In the tilt drive of a phone gimbal, this wheel gives a 60 to 1 reduction from a brass worm (single start, right-handed, module 0.5, 20 degree flanks, 6 mm pitch diameter, 7 mm outside) whose axis passes 18 mm from the wheel's, at right angles. It turns freely on a 6 mm shaft between two steel plates of 20 mm diameter, whose faces lie 5.7 mm to one side of the worm's axis and 2.5 mm to the other and squeeze it with 285 N; greased at a friction of 0.1, it must slip at 0.5 N m, and it runs at up to 0.25 N m. The wheel is fitted along its shaft after the worm is in place, works outdoors in dry weather, and 50,000 are needed a year.

Acetal runs quietly on brass and slides well on steel. The blank is moulded and the teeth are hobbed, because their 4.8 degree slant would not draw straight from a mould.

Sixty teeth of module 0.5 give a 30 mm pitch circle, which with the worm makes up the 18 mm. The teeth are 5 mm wide and not hollowed, so the wheel can be turned into mesh along its shaft. They are cut 0.08 mm thin for running play.

Only a ring between 7.7 and 9.7 mm radius touches the plates: 2 × 0.1 × 285 × 8.7 = 0.5 N m. Pressure on it is 2.6 MPa. Hub and rim stay clear, so wear doesn't move the slip torque much. A 2 mm web joins them.

At slip one tooth carries 33 N over about 3.6 mm, near 45 MPa. That is close for acetal and has to be tested.

The model, in build123d:

```python
"""Worm wheel."""

from functools import cache
from math import acos, atan, cos, degrees, pi, radians, sin, tan
from build123d import *

DRAFT = 0.6
CHEEK_X = 20.1
CHEEK_T = 2
CHEEK_FACE = CHEEK_X + CHEEK_T
MODULE, WHEEL_TEETH, PRESSURE, BACKLASH = 0.5, 60, 20, 0.08
WORM_PITCH_D, WORM_LEAD = 6, pi * MODULE
LEAD_ANGLE = degrees(atan(MODULE / WORM_PITCH_D))
MOTOR_HIGH = 11.1
WHEEL_X, WHEEL_WIDE, WHEEL_HUB_D = CHEEK_FACE + MOTOR_HIGH, 5, 9.6
DISC_X, DISCS, DISC_SPRING_T = 24.2, 3, 0.6  # the springs that press the plates together: where they start along the shaft, how many, and the height of each under load
PLATE_T = 1.5
CLUTCH_RING = (7.7, 9.7)
LEVER_X = DISC_X + DISCS * DISC_SPRING_T
CLUTCH_D = 6
BOTTOM = (Align.CENTER, Align.CENTER, Align.MIN)


def at_z(z):
    return Plane.XY.offset(z)


def polar(radius, angle):
    return radius * cos(radians(angle)), radius * sin(radians(angle))


def pins(plane, spots, d, height, draft=DRAFT, mode=Mode.ADD):
    """Round bosses or cored holes, d across at the plane, that narrow along its normal (against it, for a negative height)."""
    with Locations(plane), Locations(*spots):
        turn = (180 if height < 0 else 0, 0, 0)
        if draft:
            Cone(d / 2, d / 2 - abs(height) * tan(radians(draft)), abs(height), rotation=turn, align=BOTTOM, mode=mode)
        else:
            Cylinder(d / 2, abs(height), rotation=turn, align=BOTTOM, mode=mode)


def holes(plane, spots, d, depth, draft=0):
    pins(plane, spots, d, depth, draft, Mode.SUBTRACT)


def profile(*points, plane=Plane.XZ):
    """A closed outline through the points, by default (radius, z) for a revolve."""
    with BuildSketch(plane) as outline:
        with BuildLine():
            Polyline(*points, close=True)
        make_face()
    return outline.sketch


WHEEL_TIP_R = MODULE * (WHEEL_TEETH + 2) / 2


@cache
def wheel_blank():
    """Hub, web, the ring that the clutch grips, and the rim; z = 0 is the middle of the teeth."""
    half, bore, hub, rim, (inner, outer) = WHEEL_WIDE / 2, CLUTCH_D / 2 + 0.025, WHEEL_HUB_D / 2, WHEEL_TIP_R - 3, CLUTCH_RING
    foot = LEVER_X + PLATE_T - WHEEL_X
    with BuildPart() as blank:
        revolve(profile((bore, -half), (hub, -half), (hub + 0.1, -1), (inner - 0.1, -1), (inner, foot), (outer, foot), (outer + 0.1, -1), (rim - 0.1, -1), (rim, -half), (WHEEL_TIP_R, -half), (WHEEL_TIP_R + 0.04, 0),
                        (WHEEL_TIP_R, half), (rim, half), (rim - 0.1, 1), (outer + 0.1, 1), (outer, half), (inner, half), (inner - 0.1, 1), (hub + 0.1, 1), (hub, half - 0.3), (bore, half - 0.3)))
        fillet([edge for edge in blank.edges().filter_by(GeomType.CIRCLE).filter_by_position(Axis.Z, -1.01, 1.01) if edge.radius < rim], 0.5)
    return blank.part


def wheel_section():
    """Involute teeth, with a gap centred on +x."""
    pitch, root = MODULE * WHEEL_TEETH / 2, MODULE * (WHEEL_TEETH - 2.5) / 2
    base = pitch * cos(radians(PRESSURE))
    involute = lambda r: degrees(tan(acos(base / r)) - acos(base / r))
    gap = lambda r: degrees((WORM_LEAD / 2 + BACKLASH) / 2 / pitch) + involute(r) - involute(pitch)
    step, radii = 360 / WHEEL_TEETH, (root, pitch, WHEEL_TIP_R)
    with BuildSketch() as section:
        with BuildLine():
            for k in range(WHEEL_TEETH):
                rising, falling = ([polar(r, (k + n) * step + way * gap(r)) for r in radii[::way]] for n, way in ((0, 1), (1, -1)))
                Line(polar(root, k * step - gap(root)), rising[0])
                ThreePointArc(*rising)
                Line(rising[-1], falling[0])
                ThreePointArc(*falling)
        make_face()
    return section.face()


@cache
def make_worm_wheel():
    twist = degrees(WHEEL_WIDE * tan(radians(LEAD_ANGLE)) / (MODULE * WHEEL_TEETH / 2))
    teeth = Solid.extrude_linear_with_rotation(Pos(Z=-WHEEL_WIDE / 2) * Rot(Z=-twist / 2) * wheel_section(), (0, 0, 0), (0, 0, WHEEL_WIDE), twist)
    with BuildPart() as core:
        add(wheel_blank())
        pins(at_z(-10), [(0, 0)], 2 * WHEEL_TIP_R - 4, 20, 0, Mode.INTERSECT)
    with BuildPart() as wheel:
        add(teeth)
        holes(at_z(-10), [(0, 0)], 2 * WHEEL_TIP_R - 4, 20)
        add(core.part)
    return wheel.part


result = make_worm_wheel()
```
